This plate joins a slope mower's left track frame to its chassis; 300 are needed a year, for outdoor use. Positions are x rearward from the middle roller, y outward from the centreline and z above ground.

The chassis rail (y 450 to 490, z 312 to 392) runs from x -537 to 100. A cross member meets the plate's inner face, y 481, at x 345 to 385, z 285 to 365. Outside, the track beam's top joins at z 171, x -190 to 315, with webs up to z 245. A gearbox with a 56 mm neck at x 170, z 312 takes six M8 screws at x 138, 202 and 272, z 280 and 344. A frame foot bolts down by M8 at x 305, y 447, z 392.

Below z 300, stay between y 460 and 517. The ground may push 1.8 kN up and 1.8 kN inward at y 582. Peak drive torque is 200 N m.

The ground forces bend the plate about its long axis. At the rail's lower edge the moment is 1.8 kN x (312 - 98) mm, about 385 N m. Over the 625 mm welded under the rail, 5 mm of steel sees about 148 MPa on average, leaving out the cross member's help. The webs will concentrate that, so I use S355.

Laser cutting gives the outline and all holes in one go, and one fold does the rest. In front, the plate stops at z 312 and is welded under the rail. Behind the rail's end it rises to z 392 and turns inward as a flange, 34 mm wide at the front and 58 mm at the rear. The flange stiffens the top edge and takes the frame foot's rivet nut in an 11 mm hole.

The lower edge lies at z 160 along the beam, then climbs to z 283 at the front, where no beam is attached. The gearbox neck has a 56.3 mm hole, and its screws have 9 mm holes. Two 7 mm holes sit near the tail.

CAD program (build123d, mm):

```python
"""Left side plate. Y points to the machine's right, so the brief's y is -Y here."""

from functools import cache
from math import atan2, degrees, tan
from build123d import *

LEFT, RIGHT = SIDES = (-1, 1)
PLATE = 4
CLEAR = {3: 3.4, 4: 4.5, 6: 6.6, 8: 9, 10: 11, 12: 13, 16: 16.5, 20: 20.5}  # bolt holes
RIVET_NUT = {6: (9, 10), 8: (11, 12)}  # hole, length as set
RAIL_H = 80
RAIL_Z = 352
RAIL_END = 100
TAIL_X = 385
RAIL_LOW, RAIL_TOP = RAIL_Z - RAIL_H / 2, RAIL_Z + RAIL_H / 2
TAIL_HOLES = [(336, 337), (366, 337)]
SPARE_HOLE_D = 7
PLATE_Y, PLATE_FLANGE, PLATE_LOW = 486, (58, 34), 160  # flange: at the rear and the front
SIDE_T, SIDE_BEND = 5, 8  # the side plates bear the track beams in bending, 150 MPa across a 45 degree slope
PLATE_LOWER_EDGE = [(-525, RAIL_LOW), (-518, 283), (-165, PLATE_LOW), (345, PLATE_LOW), (TAIL_X, 205)]
SPROCKET_X = 170
SPROCKET_Z = 312
WELD_PLAY = 0.3
GEARBOX_OFFSET = 70
NECK_D = 56
GEARBOX_HOLES = [(x, y) for x in (-32, 32, GEARBOX_OFFSET + 32) for y in (-32, 32)]
GEARBOX_Y = PLATE_Y - SIDE_T
FRAME_FOOT = RAIL_TOP + PLATE
HOOP_BOLT = (305, 447)
X, Y, Z = Vector(1, 0, 0), Vector(0, 1, 0), Vector(0, 0, 1)


def sides_of(panel):
    return list(zip(panel, [*panel[1:], panel[0]]))


def normal_of(panel):
    return sum((Vector(a).cross(Vector(b)) for a, b in sides_of(panel)), Vector()).normalized()


class Folded(BasePartObject):
    """A sheet-metal feature. Panels are the corners of its outer skin, which on the first panel faces outward.
    Each further panel is bent from the first one that it shares an edge with; other shared edges are open seams."""

    def __init__(self, thickness, radius, outward, *panels):
        panels, bends = [list(p) for p in panels], []
        if normal_of(panels[0]).dot(outward) < 0:
            panels[0].reverse()
        for k, panel in enumerate(panels[1:], 1):
            a, b = next(e for p in panels[:k] for e in sides_of(p) if e[0] in panel and e[1] in panel)
            if (a, b) in sides_of(panel):
                panel.reverse()
            bends.append((a, b))
        normals = {e: normal_of(p) for p in panels for e in sides_of(p)}
        way = {(a, b): (Vector(b) - Vector(a)).normalized() for a, b in normals}
        turn = {(a, b): atan2(n.cross(normals[b, a]).dot(way[a, b]), n.dot(normals[b, a])) for (a, b), n in normals.items() if (b, a) in normals}
        skin_radius = {e: radius + thickness * (turn[e] > 0) for a, b in bends for e in ((a, b), (b, a))}
        setback = {e: skin_radius[e] * tan(abs(t) / 2) if e in skin_radius else thickness * tan(t / 2) + 0.15 for e, t in turn.items()}
        solids, trimmed, relieved = [], {}, set()
        for panel in panels:
            edges, corners = sides_of(panel), []
            for before, after in zip([edges[-1], *edges], edges):
                skew = normals[after].cross(way[before]).dot(way[after])
                corners.append(Vector(after[0]) + (way[after] * setback.get(before, 0) - way[before] * setback.get(after, 0)) / skew)
                if before in skin_radius and after in skin_radius:
                    relieved.add(after[0])
            trimmed.update(zip(edges, sides_of(corners)))
            solids.append(Solid.extrude(Face(Wire.make_polygon(corners)), normals[edges[0]] * -thickness))
        for a, b in bends:
            along, out, (start, end), (far_end, far_start) = way[a, b], normals[a, b], trimmed[a, b], trimmed[b, a]
            start += along * (max((far_start - start).dot(along), 0) + thickness * (a in relieved))
            end += along * (min((far_end - end).dot(along), 0) - thickness * (b in relieved))
            section = Face(Wire.make_polygon([start, end, end - out * thickness, start - out * thickness]))
            hand = 1 if turn[a, b] > 0 else -1
            solids.append(Solid.revolve(section, degrees(abs(turn[a, b])), Axis(start - out * skin_radius[a, b] * hand, along * hand)))
        super().__init__(solids[0].fuse(*solids[1:]))


def drill(seats, d, depth):
    with Locations(*seats):
        Hole(d / 2, depth)


def seat(at, out, along=None):
    """A place on a face: Z points out of it."""
    return Plane(origin=at, x_dir=along, z_dir=out).location


def pair(at, out, along=X):
    """A seat on the right and its image on the left, the left one first."""
    return [seat(*[(v[0], side * v[1], v[2]) for v in map(tuple, (at, out, along))]) for side in SIDES]


def shifted(seats, z):
    return [s * Pos(0, 0, z) for s in seats]


GEARBOXES = pair((SPROCKET_X, GEARBOX_Y, SPROCKET_Z), Y)
GEARBOX_BOLTS = [g * Pos(x, y, SIDE_T) for g in GEARBOXES for x, y in GEARBOX_HOLES]
REAR_FEET = pair((*HOOP_BOLT, FRAME_FOOT), Z, X)
FLANGE_NUTS = shifted(REAR_FEET, -PLATE)


@cache
def make_right_side_plate():
    top = [(TAIL_X, PLATE_Y, RAIL_TOP), (RAIL_END, PLATE_Y, RAIL_TOP)]
    wall = [*[(x, PLATE_Y, z) for x, z in PLATE_LOWER_EDGE], *top, (RAIL_END, PLATE_Y, RAIL_LOW)]
    with BuildPart() as plate:
        Folded(SIDE_T, SIDE_BEND, Y, wall, [*top, *[(x, PLATE_Y - wide, z) for (x, _, z), wide in zip(top, PLATE_FLANGE)][::-1]])
        drill(GEARBOXES[1:], NECK_D + WELD_PLAY, SIDE_T)
        drill(GEARBOX_BOLTS[len(GEARBOX_HOLES):], CLEAR[8], SIDE_T)
        drill([seat((x, PLATE_Y, z), Y) for x, z in TAIL_HOLES], SPARE_HOLE_D, SIDE_T)
        drill(FLANGE_NUTS[1:], RIVET_NUT[8][0], SIDE_T)
    return plate.part


piece = make_right_side_plate()
plane = Plane.XZ

with BuildPart() as image:
    add(mirror(piece, about=plane, mode=Mode.PRIVATE))

result = image.part
```
